Requirements for the tyre of a small driven wheel, hidden in a toy robot's foot:

- The rim is hard plastic, 19 mm across and 6 mm wide, with a flange of 20.6 mm on one side only.
- The wheel's axle runs 11.5 mm above the floor.
- The wheel turns in an opening in the sole, 8.8 mm wide.
- It carries about 1.5 N and drives with 15 mN m, on smooth, hard floors, both ways.
- It mustn't creep round or off the rim, and it must go on by hand.
- It leaves no marks on the floor.
- 400,000 a year.

15 mN m at a radius of 11.5 mm is a push of 1.3 N under a weight of 1.5 N. That asks for friction of about 0.87, which a hard wheel can't give. A soft thermoplastic elastomer should just reach it on a clean floor, and that is worth testing. It is moulded like any other plastic, with no curing.

The tread is moulded 22.5 mm across, and 6 mm wide to fill the rim. It is crowned by 0.05 mm, and its edges are rounded by 0.7 mm.

The bore is 18.4 mm at one side and 18.5 at the other, so the tyre stretches by about 3% over the 19 mm rim. That grips without cement, and a worker can still roll it on from the side without a flange. The rubber is about 2 mm thick.

The stretch also pushes the tread outward, to about 23 mm on the rim, which is twice the axle's height. A tread moulded at 23 mm would grow to about 23.5 mm, and the axle would run about 0.2 mm too high.

The model, in CadQuery:

```python
"""Tyre, as moulded; it is stretched 3% over the rim. z runs along the axle from the tyre's middle; the bore's wider end, at +z, lies against the rim's flange."""

import cadquery as cq

TYRE_D = 22.5  # as moulded; the stretch makes it 23 on the rim
TYRE_W = 6
RIM_D = 19

tyre = (
    cq.Workplane("XZ")
    .polyline([
        (RIM_D / 2 - 0.3, -TYRE_W / 2),
        (TYRE_D / 2 - 0.05, -TYRE_W / 2),
        (TYRE_D / 2, 0),
        (TYRE_D / 2 - 0.05, TYRE_W / 2),
        (RIM_D / 2 - 0.23, TYRE_W / 2),
    ])
    .close()
    .revolve(360, (0, 0), (0, 1))
    .faces("|Z")
    .edges(cq.selectors.RadiusNthSelector(-1))
    .fillet(0.7)
)

result = tyre
```
